The left half of a 17 kg drone's fuselage encloses a plywood frame and gives the body its shape. Distances run forward and up from the wing's trailing edge on the thrust line. Half width and belly depth are 66 and 81 mm at 680, 80 and 134 at 230, 74 and 127 at −50, 55 and 93 at −415, and 27 and 46 at −875, where a tail cone follows. It meets the right half on the centre plane. Wing, covers and hatch need it open above +2 from −332 forward, and the tail above −16 behind −612. Formers stand at −31 and 125. A payload carrier takes M5 screws at 188 and 252, 78 down, and at 144 and 296, 99 down, and pulls with 90 N; a skid's M6 bolt passes at 262, 7 mm left of centre. Petrol may splash it. 40 a year.

At 40 a year a forming mould pays and an injection mould does not, so the shell is vacuum formed from ABS, trimmed and drilled on the router, and painted; the paint keeps petrol off the ABS.

Splitting the body on its centre plane leaves a half without undercuts, which lifts straight off the mould. The wall is 2.25 mm thick. It mainly has to hold the shape between the formers, since the frame carries the heavy loads; but from −616 to −420 there is no frame, and the two shells carry the tail.

The router cuts both openings after forming, with corners of 8.5 mm radius so that no crack starts there. Between them, from −612 to −332, the back stays closed and stiffens the body where it gets slender.

The payload's holes are 5.5 mm and the skid's 6.6 mm. Two 2.4 mm holes, 78 mm down at the formers, take small screws that locate the shell while it is bonded. The edge stands 0.075 mm off the centre plane, for half the glue line.

The model, in FreeCAD:

```python
"""Left shell."""

import FreeCAD as App
import Part
from FreeCAD import Vector

HULL_ROWS = [  # y, half width, bottom, top
    (-996, 2, -21, -17), (-985, 9, -27, -13), (-950, 18, -36, -7), (-875, 27, -46, 0), (-800, 33, -54, 7), (-625, 43, -73, 17), (-415, 55, -93, 25), (-235, 65, -110, 32), (-50, 74, -127, 38),
    (100, 78, -134, 46), (230, 80, -134, 61), (370, 80, -134, 65), (500, 78, -122, 66), (615, 73, -98, 64), (680, 66, -81, 60), (694, 63, -75, 57), (702, 55, -64, 50)]
SHELL_WALL = 2.25
SHELL_BOND = 0.15  # glue line between the two halves
SHELL_FROM = -875
SHELL_TO = 680
SILL, TAIL_SILL, CUT_R = 2, -16, 8.5  # the shells' upper edges, and the corners where they end
TAIL_CUT_TO = -612
HATCH_FROM = -330
HATCH_GAP = 2
HARD_POINTS = [(188, -78), (252, -78), (144, -99), (296, -99)]
FORMER_SCREW_Z = -78
SKID_BOLTS = ((7, 190), (-7, 262))
PLY = 6
TANK_FORMER = 128
WING_FORMER = -28
CLEAR = {3: 3.4, 4: 4.5, 5: 5.5, 6: 6.6, 8: 9, 10: 11, 12: 13}


def rod(a, b, d):
    """A round bar from a to b."""
    return Part.makeCylinder(d / 2, (b - a).Length, a, b - a)


def hull_row(y):
    """Half width, bottom and top at y, on curves through the rows that never overshoot them."""
    ys = [row[0] for row in HULL_ROWS]
    k = min(max(sum(at <= y for at in ys) - 1, 0), len(ys) - 2)
    h, t = ys[k + 1] - ys[k], (y - ys[k]) / (ys[k + 1] - ys[k])
    sizes = []
    for i in (1, 2, 3):
        rates = [(b[i] - a[i]) / (b[0] - a[0]) for a, b in zip(HULL_ROWS, HULL_ROWS[1:])]
        slopes = [rates[0], *(2 * p * q / (p + q) if p * q > 0 else 0 for p, q in zip(rates, rates[1:])), rates[-1]]
        sizes.append((1 + 2 * t) * (1 - t) ** 2 * HULL_ROWS[k][i] + t * t * (3 - 2 * t) * HULL_ROWS[k + 1][i] + h * t * (1 - t) * ((1 - t) * slopes[k] - t * slopes[k + 1]))
    return sizes


def hull_curves(y, inset=0.0):
    """The round back and the square belly on the right side at y."""
    w, low, top = hull_row(y)
    mid = 0.42 * low + 0.58 * top
    side, even = w - inset, 0.55 * inset  # keeps the wall even round the corners
    back = [(0, top - inset), (0.6 * w - even, top - inset), (side, mid + 0.6 * (top - mid) - even), (side, mid)]
    belly = [(side, mid), (side, mid + 0.85 * (low - mid) + even), (0.85 * w - even, low + inset), (0, low + inset)]
    curves = []
    for poles in (back, belly):
        curve = Part.BezierCurve()
        curve.setPoles([Vector(x, y, z) for x, z in poles])
        curves.append(curve)
    return curves


def hull_section(y, inset=0.0):
    back, belly = hull_curves(y, inset)
    return Part.Wire([back.toShape(), belly.toShape(), Part.makeLine(belly.EndPoint, back.StartPoint)])


def stations(start, end, step=30):
    count = max(round((end - start) / step), 3)
    return [start + (end - start) * k / count for k in range(count + 1)]


def hull(ys, inset=0.0):
    """The right half of the hull."""
    return Part.makeLoft([hull_section(y, inset) for y in ys], True, False, False, 8)


def hull_width(y, z):
    back, belly = hull_curves(y)
    curve, low, high = back if z > back.EndPoint.z else belly, 0, 1
    for _ in range(24):
        u = (low + high) / 2
        low, high = (u, high) if curve.value(u).z > z else (low, u)
    return curve.value(low).x


def side_hole(y, z, d):
    """A drill through the hull's right side, square to it."""
    ahead, up = hull_width(y + 0.5, z) - hull_width(y - 0.5, z), hull_width(y, z + 0.5) - hull_width(y, z - 0.5)
    seat, out = Vector(hull_width(y, z), y, z), Vector(1, -ahead, -up).normalize()
    return rod(seat + out * 2, seat - out * 6, d)


def right_through(*corners):
    """A side view (y, z), or (y, z, radius) where corners are rounded, drawn right through the hull."""
    points = [Vector(-120, c[0], c[1]) for c in corners]
    solid = Part.Face(Part.makePolygon(points + points[:1])).extrude(Vector(240, 0, 0))
    for y, z, r in (c for c in corners if len(c) == 3):
        solid = solid.makeFillet(r, [e for e in solid.Edges if (e.CenterOfMass - Vector(0, y, z)).Length < 0.01])
    return solid


TAIL_CUT = [(SHELL_FROM - 20, TAIL_SILL), (TAIL_CUT_TO, TAIL_SILL, CUT_R), (TAIL_CUT_TO, 90), (SHELL_FROM - 20, 90)]
TOP_CUT = [(HATCH_FROM - HATCH_GAP, SILL, CUT_R), (SHELL_TO + 20, SILL), (SHELL_TO + 20, 90), (HATCH_FROM - HATCH_GAP, 90)]
FORMER_SCREWS = [(y - PLY / 2, FORMER_SCREW_Z) for y in (WING_FORMER, TANK_FORMER)]  # they locate the shells on the frame
SIDE_HOLES = [*[(at, CLEAR[5]) for at in HARD_POINTS], *[(at, 2.4) for at in FORMER_SCREWS]]


def shell_stations(over):
    """Closer together where the nose draws in."""
    shoulder = HULL_ROWS[-4][0]
    return stations(SHELL_FROM - over, shoulder - 22) + stations(shoulder, SHELL_TO + over, 13)


def shell():
    """The left half, drawn as a right one."""
    half = hull(shell_stations(0))
    half = half.cut(Part.makeBox(10 + SHELL_BOND / 2, 2000, 400, Vector(-10, -1000, -200)))
    half = half.cut(hull(shell_stations(1), SHELL_WALL))
    half = half.cut([right_through(*TAIL_CUT), right_through(*TOP_CUT)])
    half = half.cut([rod(Vector(-x, y, -150), Vector(-x, y, -100), CLEAR[6]) for x, y in SKID_BOLTS if x < 0])
    half = half.cut([side_hole(*at, d) for at, d in SIDE_HOLES])
    return half.removeSplitter()


result = shell().mirror(Vector(0, 0, 0), Vector(1, 0, 0))
Part.show(result)
```
